- Needed: 180 a year, for the welded stainless base of a ceiling-hung robot.
- Job: keep a gearbox bracket square to the base plate above it.
- Datum: the corner where the plate's underside meets the bracket's face, at the brace's middle plane. "Outboard" runs along the bracket.
- Bracket: 6 mm thick, 184 mm wide from 70 mm down. Its inboard edge lies 19 mm inboard of the datum. Its lower corner is rounded at 80 mm radius about a point 61 mm outboard and 76 mm down.
- Gearbox axis: square to the bracket, 85 mm outboard and 76 mm down. Its seat is 122 mm across.
- Motor-mounted electronics begin 208 mm out from the bracket.
- Load: 424 N to and fro along the gearbox axis, acting 480 mm below it.

At 70 mm below the plate the load makes 424 × 0.486 = 206 Nm. Even without the gearbox's hole, the bracket alone would have a section modulus of 184 × 6² / 6 = 1,104 mm³ and see 187 MPa, reversing. A plate standing on edge fixes that cheaply, so this is 6 mm stainless 304, laser-cut and bent once.

It reaches 116 mm out under the base plate and is still 86 mm deep at that level, where it alone would bear about 28 MPa. Below that it narrows, as the moment does.

A straight brace would run off the bracket's rounded corner about 124 mm down. At 94 mm I therefore bend it 30° outboard, with a 10 mm inside radius. The 36 mm toe then follows the corner, leaves room for a weld beside it, and stays about 20 mm clear of the gearbox seat. The toe tapers from 55 to 8 mm.

The model, in CadQuery:

```python
"""Gusset."""

import cadquery as cq

WALL_T = 6
WALL_BEND_R = 10
GUSSET_W = 116
GUSSET_EDGE = 47
GUSSET_KNEE_W = 55
GUSSET_KNEE_Z = 94
GUSSET_ANGLE = 30
GUSSET_TOE = 36
GUSSET_TIP_W = 8

GUSSET_UPPER = [(0, 0), (GUSSET_W, 0), (GUSSET_W, -GUSSET_EDGE), (GUSSET_KNEE_W, -GUSSET_KNEE_Z), (0, -GUSSET_KNEE_Z)]
GUSSET_LOWER = [(0, 0), (GUSSET_KNEE_W, 0), (GUSSET_TIP_W, -GUSSET_TOE), (0, -GUSSET_TOE)]
GUSSET_KNEE_X = WALL_BEND_R + WALL_T / 2

upper = cq.Workplane("YZ").polyline(GUSSET_UPPER).close().extrude(WALL_T / 2, both=True)

knee = (
    cq.Workplane("XY", origin=(0, 0, -GUSSET_KNEE_Z))
    .center(0, GUSSET_KNEE_W / 2)
    .rect(WALL_T, GUSSET_KNEE_W)
    .revolve(GUSSET_ANGLE, (GUSSET_KNEE_X, 0, 0), (GUSSET_KNEE_X, -1, 0))
)

toe = (
    cq.Workplane("YZ", origin=(0, 0, -GUSSET_KNEE_Z))
    .polyline(GUSSET_LOWER)
    .close()
    .extrude(WALL_T / 2, both=True)
    .rotate((GUSSET_KNEE_X, 0, -GUSSET_KNEE_Z), (GUSSET_KNEE_X, -1, -GUSSET_KNEE_Z), GUSSET_ANGLE)
)

result = upper.union(knee).union(toe)
```
